A vertical ball screw hangs in two ball bearings, 8 x 22 x 7 mm, in a plate. Their top is flush with the plate's. Something has to keep them from being pushed up and out.

- Upward thrust: 640 N at the motor's peak. It may press only on the upper bearing's outer ring; the inner ring, 15.2 mm outside, turns.
- A lock nut turns with the screw directly above the bearing. It measures 16.2 mm across its corners.
- The plate has three M3 threads on a 32 mm circle round the screw.
- A pulley's flange begins 6.5 mm above the plate. Sideways, 60 mm diameter is free.
- Dry, indoors, 200 a year.

A flat ring covers the bearing's edge and nothing else. Its 18 mm hole overlaps the outer ring by 2 mm all round, clears the turning inner ring by 1.4 mm and the lock nut's corners by 0.9 mm.

Outside it is 40 mm, which leaves 2.3 mm of metal beyond the three 3.4 mm screw holes.

Thickness follows from bending. The thrust acts about 6 mm inside the screw circle, so 640 × 6 = 3,840 N mm bend the ring. Spread round the bearing's edge, 69 mm long, a 2 mm sheet sees about 83 MPa. 6061-T6 aluminium yields at roughly three times that, which is the margin for being held at only three points. With low screw heads on top it stays below the pulley.

The laser cuts outline and holes together. Only the burr it leaves has to come off, so that the ring lies flat on plate and bearing.

The model, in FreeCAD:

```python
"""Retainer, drawn from the origin of the tower that carries the screw: the screw's axis stands at x = 30, y = 0, and the plate's top is z = 896 (CROWN_TOP)."""

import math
import FreeCAD as App
import Part
from FreeCAD import Vector

DOWN = Vector(0, 0, -1)
CROWN_TOP = 896
SCREW_X = 30
RETAINER = (40, 2)
BEARING_708 = (8, 22, 7)
CLEARANCE = {2.9: 3.4, 3: 3.4, 3.5: 4, 4: 4.5, 4.2: 4.8, 5: 5.5, 6: 6.6}


def circle_of(count, diameter, at=(0, 0)):
    return [(at[0] + diameter / 2 * math.cos(2 * math.pi * k / count), at[1] + diameter / 2 * math.sin(2 * math.pi * k / count)) for k in range(count)]


RETAINER_SCREWS = [Vector(x, y, CROWN_TOP + RETAINER[1]) for x, y in circle_of(3, 32, (SCREW_X, 0))]


def clear(seats, d, length):
    """Clearance holes for screws."""
    return [Part.makeCylinder(CLEARANCE[d] / 2, length, seat, DOWN) for seat in seats]


base = Vector(SCREW_X, 0, CROWN_TOP)
ring = Part.makeCylinder(RETAINER[0] / 2, RETAINER[1], base)
ring = ring.cut(Part.makeCylinder((BEARING_708[1] - 4) / 2, RETAINER[1], base))
ring = ring.cut(clear(RETAINER_SCREWS, 3, 8))

result = ring
Part.show(result)
```
